Two slotted aluminium rails run along a simulator's floor and end freely at the front. We need one piece that ties their ends together and covers their sharp open sections.

The rails are 40 mm square, with their middles 400 mm apart. Each has an M8 thread in its centre, 22 mm deep, 20 mm above the rail's underside. The pedal plate passes overhead, its underside 55 mm above the rails' underside. The pedals' screws and nuts hang below it right above your part, up to 150 mm to each side of the middle, so keep at least 30 mm open below that plate there.

Shoes will knock against it: allow 150 N at mid span. It is seen from the front. 60 a year.

A flat part does the whole job, so it is laser-cut from 5 mm S235 and powder-coated, with no fold.

It is 440 mm wide, flush with the rails' outer faces. At each end it stands 44 mm high, 2 mm more than the rail above and below, which covers the cut section. Between the rails the top edge drops to 20 mm above their underside. That leaves 35 mm under the pedal plate for the pedals' screws.

The low middle strip is 22 mm high and 5 mm thick. A 150 N knock at mid span of 400 mm gives 15,000 N mm over 92 mm³, or 164 MPa, below the steel's 235 MPa yield. Two 9 mm holes take M8 screws into the rails. Corners are rounded to 3 mm for shins and for the coating.

The model, in FreeCAD:

```python
"""Front plate."""

import FreeCAD as App
import Part
from FreeCAD import Vector

CLEAR = {3: 3.4, 4: 4.5, 5: 5.5, 6: 6.6, 8: 9, 10: 11, 12: 13.5}
PLATE_T = 5
RAIL_X = 200
PROFILE_W = 40


def shape(points, radius):
    """A polygon plate, with round corners."""
    outline = [Vector(x, y, 0) for x, y in points]
    face = Part.Face(Part.makePolygon([*outline, outline[0]]))
    solid = face.extrude(Vector(0, 0, PLATE_T))
    corners = [e for e in solid.Edges if abs(e.CenterOfMass.z - PLATE_T / 2) < 1e-6]
    return solid.makeFillet(radius, corners)


def holes(points, d):
    return [Part.makeCylinder(d / 2, PLATE_T + 2, Vector(x, y, -1)) for x, y in points]


def mirrored(points):
    """Half an outline, closed by its image across the y axis."""
    return [*points, *[(-x, y) for x, y in reversed(points) if x]]


edge = RAIL_X + PROFILE_W / 2
part = shape(mirrored([(edge, -2), (edge, PROFILE_W + 2), (edge - 40, PROFILE_W + 2), (edge - 48, 20)]), 3)
part = part.cut(holes(mirrored([(RAIL_X, PROFILE_W / 2)]), CLEAR[8]))

result = part
Part.show(result)
```
